A small survey boat is divided so that one hole can't sink it. This wall closes the middle bay from the aft bay; 150 a year.

Heights are from the keel, half-widths from the centre line, positive to starboard.
- Fits into a plastic shell whose inside passes (half-width, height) 82.6, 3; 89.2, 38.9; 238.2, 38.9; 267, 155; 258.9, 271. Inside corner radii: 19, 7 and 11 mm from the foot up, 7 mm under the deck.
- Two 40 mm cable tubes pass at ±130, 192.
- Three leads pass in sealing grommets for 9 mm holes, at ±66, 188 and -96, 165.
- A hand must reach the middle bay through a bought screw-out port: 140 mm spigot, 170 mm flange.
- The bay must drain through a 12 mm bung and breathe through an M12 membrane with an 18 mm head.
- Holds water up to the deck on one side.

The wall has to fit a formed shell all round and hold 0.27 m of water, a mean pressure of about 1.3 kPa. I cut it from 3 mm ABS sheet, which bonds well and needs no tool. Taken as an upright strip, with the port's width lost, it sees about 11 MPa; ABS bears around 40.

The outline stays 0.5 mm inside the shell's sides for adhesive, and the foot rests on the floor. The top lies at 270 all along, 1 mm under the deck, and adhesive fills the gap. At 271 it would touch the deck while the foot stands on the floor at 3: with no play in height, shells that come out a little thick or shallow couldn't close at their joint.

The port's 140.4 mm hole sits on the centre line at 120 mm height. There its flange clears the cable tubes, the grommets and the membrane, which goes at -40, 208. The bung's hole is at 24, 13, so its lower edge is only 4 mm above the wall's foot and little water stays behind. The tubes get 40.4 mm holes, to slide through before bonding.

CAD program (build123d, mm):

```python
"""Aft bulkhead. Through its port a hand reaches the well's seams and sockets, and its bung drains the middle bay. Three leads pass it in sealing grommets, and the bay breathes through a membrane."""

import math
from build123d import *

BEAM = 570
WALL = 3
JOINT_Z = 155
FENDER_W = 15
HALF = BEAM / 2 - FENDER_W
FLARE_R = 1000
FLARE_X = 560
DECK_DRAFT = 4
SHOULDER_R = 10
AFT_Z = 274
HULL_DRAFT = 14
BILGE_R = 14
BOTTOM_X, BOTTOM_Z, BOTTOM_RISE = 520, 27, 2
KEEL_PLAN = [(50, 114, 62), (300, 186, 900), (625, 186, 150), (785, 104, 150)]  # the centre hull at KEEL_TOP, which runs on as a skeg between the drives
KEEL_TOP, KEEL_DRAFT, KEEL_R = 140, 10, 22
BULKHEAD_X, BULKHEAD_T, GLUE_LINE = (524, 773), 3, 0.5  # they part the hull into three tight bays
CONDUIT_Y = 130
CONDUIT_Z = 192
CONDUIT_D = 40
WELL_LEAD_Z, LEAK_LEAD, GROMMET_HOLE = 188, (-96, 165), 9  # in the aft bulkhead
INSPECTION_Z, INSPECTION_D, BUNG_AT, BUNG_D = 120, (130, 140, 170), (24, 13), 12  # the middle bay's port (opening, hole, flange) and its drain, in the aft bulkhead
BAY_VENTS = ((-75, 205), (-40, 208))  # y and z in the fore and in the aft bulkhead
WELL_SOCKET = (108, 66)
SIDES = (-1, 1)


def tan(angle):
    return math.tan(math.radians(angle))


def rounded(points, inset=0.0):
    """A face through corners (u, v) or (u, v, radius), set in by inset."""
    corners = [Vector(*p[:2]) for p in points]
    turn = math.copysign(1, sum(a.cross(b).Z for a, b in zip(corners, corners[1:] + corners[:1])))
    spans = []
    for k, (corner, point) in enumerate(zip(corners, points)):
        a, b = (corner - corners[k - 1]).normalized(), (corners[(k + 1) % len(corners)] - corner).normalized()
        corner += Vector(-a.Y - b.Y, a.X + b.X) * (turn * inset / (1 + a.dot(b)))
        radius = max(point[2] - inset * turn * math.copysign(1, a.cross(b).Z), 0) if len(point) > 2 else 0
        leg = radius * abs(a.cross(b).Z) / (1 + a.dot(b))
        spans.append((corner - a * leg, a, corner + b * leg))
    edges = []
    for k, (start, way, end) in enumerate(spans):
        edges += [Edge.make_line(spans[k - 1][2], start)] if (start - spans[k - 1][2]).length > 1e-6 else []
        edges += [Edge.make_tangent_arc(start, way, end)] if (end - start).length > 1e-6 else []
    face = Face(Wire(edges))
    return face if face.normal_at().Z > 0 else -face


def floor_z(x):
    return BOTTOM_Z + (x - BOTTOM_X) * tan(BOTTOM_RISE)


INSIDE = WALL + GLUE_LINE  # from the skin to a bulkhead's edge


def hull_side(z, x):
    """Half the width inside the hull or the deck at that height, less a glue line."""
    return HALF - max(FLARE_X - x, 0) ** 2 / (2 * FLARE_R) - (JOINT_Z - z) * tan(HULL_DRAFT if z < JOINT_Z else -DECK_DRAFT) - INSIDE


def keel_side(z, x):
    """The same inside the centre hull: amidships, or where it runs out into the skeg."""
    (x0, wide, _), (x1, narrow, radius) = KEEL_PLAN[-2:]
    lean, run_out = (KEEL_TOP - z) * tan(KEEL_DRAFT) + INSIDE, x1 + radius * math.tan(math.atan2(wide - narrow, x1 - x0) / 2)
    return (wide if x < x0 else narrow + (run_out - x) ** 2 / (2 * (radius + lean))) - lean


def bulkhead(x, under_deck, holes=()):
    """A tight wall across the boat (its x is the boat's y, from the centre line to starboard, its y the height above the keel, and its z runs aft) that follows the hull, and then these corners under the deck. Holes: y, z, diameter."""
    bilge = floor_z(x + BULKHEAD_T) + INSIDE
    half = [(keel_side(WALL, x + BULKHEAD_T), WALL, KEEL_R - WALL + 1), (keel_side(bilge, x + BULKHEAD_T), bilge, 8), (hull_side(bilge, x), bilge, BILGE_R - WALL), (hull_side(JOINT_Z, x), JOINT_Z), *under_deck]
    with BuildPart() as plate:
        extrude(rounded([*half, *[(-p[0], *p[1:]) for p in reversed(half)]]), BULKHEAD_T)
        for y, z, d in [*[(s * CONDUIT_Y, CONDUIT_Z, CONDUIT_D + 0.4) for s in SIDES], *holes]:
            with Locations((y, z, BULKHEAD_T)):
                Hole(d / 2)
    return plate.part


x, top = BULKHEAD_X[1], AFT_Z - WALL - 2 * GLUE_LINE  # clear of the deck, so that the shells close at their joint; adhesive fills the gap
holes = [*[(s * WELL_SOCKET[1], WELL_LEAD_Z, GROMMET_HOLE) for s in SIDES], (*LEAK_LEAD, GROMMET_HOLE), (0, INSPECTION_Z, INSPECTION_D[1] + 0.4), (*BUNG_AT, BUNG_D), (*BAY_VENTS[1], 12.2)]

result = bulkhead(x, [(hull_side(top, x), top, SHOULDER_R - WALL)], holes)
```
